- Cross wall of a small tow vehicle's welded steel frame, one ahead of the drive motors and one behind the battery; 400 a year.
- Heights are from the ground, widths from the centreline.
- Floor plate: top at 32, with slots 40.2 × 4.2 at ±170.
- Side rails: inner faces at ±234, with upright slots 40.2 × 4.2 centred at 68.
- At the front an electrics plate rests on the wall's top edge at 134.
- A castor shelf, 4 mm thick with its underside at 100, is welded to one face. If the drive wheels hang free, it brings 250 N at each of ±155.
- At the front, two motors, 60 mm square, must come out through the wall. Their axes lie at ±91, 75 high, and 10 lower with the wheel hanging. A socket on each motor's inboard side reaches 38 from its axis.
- Castors throw up dirt, so any opening must be closable by a screwed cover.

The wall has to tie floor and rails together and still let a motor through. It is laser cut from 4 mm S235, which welds to the frame and is powder coated with it. Four tabs, 40 mm long and 3.5 mm proud, drop into the slots and locate it without a fixture for every edge. The lower corners are cut back 8 mm to clear the floor's weld bead.

Each motor opening is 80 wide and runs from the floor to 98. A hanging motor spans 35 to 95 high and, with its socket, 53 to 121 from the centreline. The opening spans 47 to 127, so it passes with 6 mm on each side. Three M4 threads at 65 high take one cover over both openings.

That leaves a 36 mm band above each opening. Taken as a beam between the rails, it sees 250 N × 79 mm on 864 mm³, or 23 MPa. The same wall serves both ends.

CAD program (CadQuery, mm):

```python
"""Bulkhead."""

import cadquery as cq

PLATE = 4
FLOOR_Z = 27
FLOOR_T = 5
FLOOR_TOP = FLOOR_Z + FLOOR_T
RAIL_Y = 238
RAIL_IN = RAIL_Y - PLATE
BULKHEAD_TOP = 134
TAB = 40
TAB_OUT = 3.5
FLOOR_TAB_Y = 170
BULKHEAD_TAB_Z = 68
MOTOR_DOOR, MOTOR_DOOR_Y, HATCH_SCREW_Y = (80, 66), 87, 137
HATCH_SPOTS = [(y, FLOOR_TOP + MOTOR_DOOR[1] / 2) for y in (-HATCH_SCREW_Y, 0, HATCH_SCREW_Y)]

bulkhead = (
    cq.Workplane("YZ")
    .center(0, (FLOOR_TOP + BULKHEAD_TOP) / 2)
    .rect(2 * RAIL_IN, BULKHEAD_TOP - FLOOR_TOP)
    .extrude(PLATE / 2, both=True)
    .edges("|X")
    .edges("<Z")
    .chamfer(8)  # clears the floor's weld bead
)
floor_tabs = (
    cq.Workplane("YZ")
    .pushPoints([(-FLOOR_TAB_Y, FLOOR_TOP), (FLOOR_TAB_Y, FLOOR_TOP)])
    .rect(TAB, 2 * TAB_OUT)
    .extrude(PLATE / 2, both=True)
)
rail_tabs = (
    cq.Workplane("YZ")
    .pushPoints([(-RAIL_IN, BULKHEAD_TAB_Z), (RAIL_IN, BULKHEAD_TAB_Z)])
    .rect(2 * TAB_OUT, TAB)
    .extrude(PLATE / 2, both=True)
)
motor_doors = (  # at the front, a motor comes out here when its wheel hangs down
    cq.Workplane("YZ")
    .pushPoints([(-MOTOR_DOOR_Y, FLOOR_TOP), (MOTOR_DOOR_Y, FLOOR_TOP)])
    .rect(MOTOR_DOOR[0], 2 * MOTOR_DOOR[1])
    .extrude(PLATE, both=True)
    .edges("|X")
    .fillet(5)
)
hatch_holes = cq.Workplane("YZ").pushPoints(HATCH_SPOTS).circle(4 / 2).extrude(PLATE, both=True)

result = bulkhead.union(floor_tabs).union(rail_tabs).cut(motor_doors).cut(hatch_holes)
```
